Hand grips for a crimping tool: two a tool, 100,000 a year, preferably identical. Users squeeze with up to 300 N and often work with damp hands, so the hand must not slide forward towards the blades.

Each grip covers a steel channel. From the tool's pivot, the channel ends 150 mm back. It is 12 mm wide with its back 20.5 mm from the tool's centre line and outer corners of 5 mm radius. Its open side faces the other handle. From 101 mm back, the inner edges lie 10 mm from the centre line, rising to 14 mm over the last 34 mm, and have 0.8 mm barbs 105 and 111 mm back. Nearer the pivot the channel's sides reach further in, at places to the centre line.

A moving spring of 1.2 mm wire leaves the open side, with its coil about 132 mm back. The grips must not touch when shut, and the tool may be 28 mm thick at most. They have to stay on without glue.

Soft TPE lets the grip stretch over the steel and close behind the barbs. The pocket is 11.4 mm wide on a 12 mm channel, so it sits tight, and it is pushed on warm.

The grip runs from about 63 to 161.5 mm behind the pivot and is 16 mm wide. Its back has 4 mm of rubber over the steel. At the front it swells into a finger flange 21 mm wide, which rises 7 mm above the back and stops the hand. Sixteen low ribs, 0.3 mm high, roughen the back.

The inner side lies 8 mm from the centre line, which leaves 16 mm between shut grips, and about 11 mm at the flanges. A slot along it, 7 mm wide and opening to 11.4 mm towards the front, lets out the spring and, where it is wide, the channel's deeper sides; the mould's side core forms it with the pocket. The shape is symmetrical about its middle plane, where the mould parts, so one moulding fits both handles. The back has 1.5° of draft.

The part in CadQuery (millimetres):

```python
"""Grip."""

import math
import cadquery as cq

DRAFT = 1.5
SHEET, HALF, BACK = 2, 6, 20.5  # thickness, half the outside width, outside of the back
BEND_R = 3  # the least that C45 bears
TAIL, TAIL_LIP, LIP, TAPER_END = -150, 14, 10, -116  # the steel in the grips: its end, and its inner edge, which tapers
GRIP_Y, GRIP_END, GRIP_BACK, GRIP_END_R = 16, -161.5, 24.5, 2.4
GRIP = [(x, slant, 8, GRIP_BACK, 8, 2.5) for x, slant in ((GRIP_END, 0), (-77, 12))]
FLANGE = [GRIP[1], (-75.2, 12, 7.5, 25.2, 8.5, 2.7), (-73.8, 12, 6.2, 28.2, 9.8, 3.4), (-72, 12, 5.6, 30.6, 10.5, 4), (-69.8, 13, 5.6, 31.5, 10.5, 4)]
FLANGE_FRONT = [FLANGE[-1], (-68.2, 15, 6.2, 29.8, 9.5, 3.4), (-66.6, 17, 7, 26.4, 8.5, 2.8), (-65.3, 20, 7.8, 22.5, 7.6, 2.2)]
GRIP_WALL, GRIP_TIGHT, GRIP_SLOT = 2.5, 0.6, 7  # tight across the channel
GRIP_ROOM = 2 * HALF - GRIP_TIGHT
GRIP_SLOTS = [(-148.5, GRIP_SLOT), (-101, GRIP_ROOM)]  # from x, width
RIBS, RIB_PITCH, FIRST_RIB, RIB_W, RIB_L, RIB_H = 16, 3.75, -149, 2, 10, 0.3


def grip_section(x, slant, inner, back, half, radius):
    lean = half * math.tan(math.radians(DRAFT))
    s, c = math.sin(math.radians(slant)), math.cos(math.radians(slant))
    corners = [(inner, 0), (inner + lean, half), (back - lean, half), (back, 0), (back - lean, -half), (inner + lean, -half)]
    points = [((y - GRIP_Y) / c, z) for y, z in corners]
    plane = cq.Plane(origin=(x, GRIP_Y, 0), xDir=(s, c, 0), normal=(c, -s, 0))
    section = cq.Sketch().polygon(points + points[:1]).vertices(">Y or <Y").fillet(radius)
    return section.reset().faces().val().outerWire().moved(cq.Location(plane))


def grip_loft(rows, ruled=False):
    return cq.Workplane(obj=cq.Solid.makeLoft([grip_section(*row) for row in rows], ruled))


def grip_core():
    """The room for the channel, the hollow end behind it, and the slot along the inner side."""
    corner = (False, False, True)
    taper = (
        cq.Workplane("XY")
        .polyline([(TAIL, LIP), (TAPER_END, LIP), (TAIL, TAIL_LIP)])
        .close()
        .extrude(HALF, both=True)
    )
    core = (
        cq.Workplane("YZ", origin=(TAIL, 0, 0))
        .moveTo((LIP + BACK) / 2, 0)
        .rect(BACK - LIP, GRIP_ROOM)
        .extrude(-TAIL)
        .edges("|X and >Y")
        .fillet(BEND_R + SHEET)
        .cut(taper)
    )
    core = core.union(
        cq.Workplane("XY", origin=(GRIP_END + GRIP_WALL, LIP, 0))
        .box(-GRIP_END - GRIP_WALL, BACK - LIP - 1, GRIP_SLOT, centered=corner)
    )
    for x, width in GRIP_SLOTS:
        core = core.union(cq.Workplane("XY", origin=(x, 0, 0)).box(-x, LIP, width, centered=corner))
    return core


grip = grip_loft(GRIP, ruled=True).faces("<X").edges().fillet(GRIP_END_R)
for rows in (FLANGE, FLANGE_FRONT):
    grip = grip.union(grip_loft(rows))

ribs = (
    cq.Workplane("XZ", origin=(0, BACK, 0))
    .pushPoints([(FIRST_RIB + k * RIB_PITCH, 0) for k in range(RIBS)])
    .ellipse(RIB_W / 2, RIB_L / 2)
    .extrude(BACK - GRIP_BACK - RIB_H)
)
grip = grip.union(ribs).cut(grip_core())

result = grip
```
